- The arm by which one person winds a cable reel.
- Working torque is 15 N m, with at most 90 N at the hand. Proof torque is 30 N m.
- Datum: the shaft's axis. The floor is 219 mm below it, and fingers round the grip need at least 30 mm.
- At the shaft: an aluminium hub with a 40 mm shoulder and a 30 mm spigot, 4 mm long.
- At the hand: a bought folding grip, 20 mm across, on an M6 stud 10 mm long. The hand pushes about 53 mm out from the arm's face.
- The reel's frame is 26 mm behind the arm.
- Salt spray; 20 a year.

The hand's limit asks for at least 15 / 90 = 167 mm of radius. The floor allows 219 − 30 − 10 = 179 mm. I take 175 mm, which needs 86 N and leaves 34 mm under the grip.

The arm is flat, so it is laser-cut from aluminium plate, which welds to the hub. Its 10 mm thickness gives the grip's M6 stud thread over its full length.

The hub end is 50 mm across, 5 mm more than the hub's shoulder all round, for the weld. Its 30.2 mm hole takes the spigot. The sides taper to 24 mm at the grip, where the bending is least.

At 30 N m the hand pushes with 171 N, 58 mm from the plate's middle. That twists the narrow end with 9.9 N m, or about 16 MPa. Bending beside the hub adds only about 7 MPa there.

Powder coating protects it from salt.

CAD program (OpenSCAD, mm):

```openscad
// Crank arm.

$fn = 96;

HUB_SPIGOT = 30;
CRANK_T = 10;
CRANK_R = 175;  // 15 N m takes 86 N
CRANK_HUB_D = 50;
CRANK_TIP_D = 24;
CRANK_PLAY = 0.2;
GRIP_M = 6;

module arm() {
    linear_extrude(CRANK_T)
        difference() {
            hull() {
                circle(d = CRANK_HUB_D);
                translate([CRANK_R, 0]) circle(d = CRANK_TIP_D);
            }
            circle(d = HUB_SPIGOT + CRANK_PLAY);
            translate([CRANK_R, 0]) circle(d = GRIP_M);
        }
}

arm();
```
